Design the round belt buckle of a toy robot: a raised, smooth button that a child will pick at and that must never come off. It sits on a flat, upright seat in an ABS shell, with a 3 mm hole through the middle of the wall, which is 1.6 mm thick there; the seat's lower half is a recess 21.2 mm across, and its upper half a pad 20.8 mm across that stands 0.4 mm proud; the edge of a belt passes 11 mm above that centre. The toy is used indoors, and 100,000 are needed a year.

A smooth button with no edge to grip is the best defence against picking fingers, so the top is a continuous curve from the centre to the rim.

I mould it in ABS, the shell's own material, so that solvent welds the two. It is 20.6 mm across, which leaves 0.3 mm round it in the recess, 0.1 mm to the pad's edge and 0.7 mm to the belt straight above. It stands 6.5 mm high. Solid, it would sink and cool slowly, so it is a hollow cap with a 1.2 mm wall.

A slim post runs down the middle inside and goes on as a 2.88 mm peg, 3 mm long, which fills the 3 mm hole but for 0.12 mm of solvent play. The rim alone rests on the seat. The peg's tip has a 0.3 mm chamfer to find the hole. Everything opens along one axis, so the mould needs no slides.

A solid post with a shoulder for the seat would be 3.8 mm thick where it meets the 1.2 mm top, three times the wall, and would leave a sink mark in the middle of the smooth face. So the post starts at the peg's 2.88 mm and widens only by its draft, to 3.06 mm under the top, and both are cored from the peg's tip to the underside of the top. The hole is 1.6 mm across at its blind end and widens to 1.75 mm at the tip, so that it slips off its core pin. That leaves a wall of 0.73 mm under the top, 0.6 of the top's own thickness, and 0.57 mm just behind the peg's chamfer, which thins it to 0.27 mm at the very tip.

The model, in build123d:

```python
"""Buckle. The seat is the plane z = 0, with its hole at the origin; z points out of the shell."""

import math
from functools import cache
from build123d import *

WALL = 1.2
PEG, GLUE = 3, 0.12  # trim pegs and their play for the solvent
BUCKLE_R = 10.3
BUCKLE_H = 6.5


def slope(degrees):
    return math.tan(math.radians(degrees))


def rod(d, start, end, draft=0.0):
    """A round post or hole, d across at start, that widens by its draft toward the end."""
    way = Vector(end) - Vector(start)
    if not draft:
        return Solid.make_cylinder(d / 2, way.length, Plane(start, z_dir=way))
    return Solid.make_cone(d / 2, d / 2 + way.length * slope(draft), way.length, Plane(start, z_dir=way))


def button(radius, height, post):
    """A hollow round-shouldered cap on z = 0, with a hidden post in its middle."""
    with BuildPart() as cap:
        with BuildSketch(Plane.XZ):
            with BuildLine():
                for r, h in ((radius, height), (radius - WALL, height - WALL)):
                    top = TangentArc((0, h), (0.72 * r, 0.74 * h), tangent=(1, 0))
                    TangentArc(top @ 1, (r, 0), tangent=top % 1)
                Line((0, height), (0, height - WALL))
                Line((radius, 0), (radius - WALL, 0))
            make_face()
            Polygon((0, 0), (post / 2, 0), (post / 2 + 0.1, height - WALL / 2), (0, height - WALL / 2), align=None)
        revolve(axis=Axis.Z)
    return cap.part


@cache
def make_buckle():
    with BuildPart() as buckle:
        add(button(BUCKLE_R, BUCKLE_H, PEG - GLUE))
        add(rod(PEG - GLUE, (0, 0, -3), (0, 0, 0)))  # its peg
        chamfer(buckle.edges().group_by(Axis.Z)[0], 0.3)
        add(rod(1.6, (0, 0, BUCKLE_H - WALL), (0, 0, -3), 0.5), mode=Mode.SUBTRACT)  # cores post and peg, so that the top doesn't sink
    return buckle.part


result = make_buckle()
```
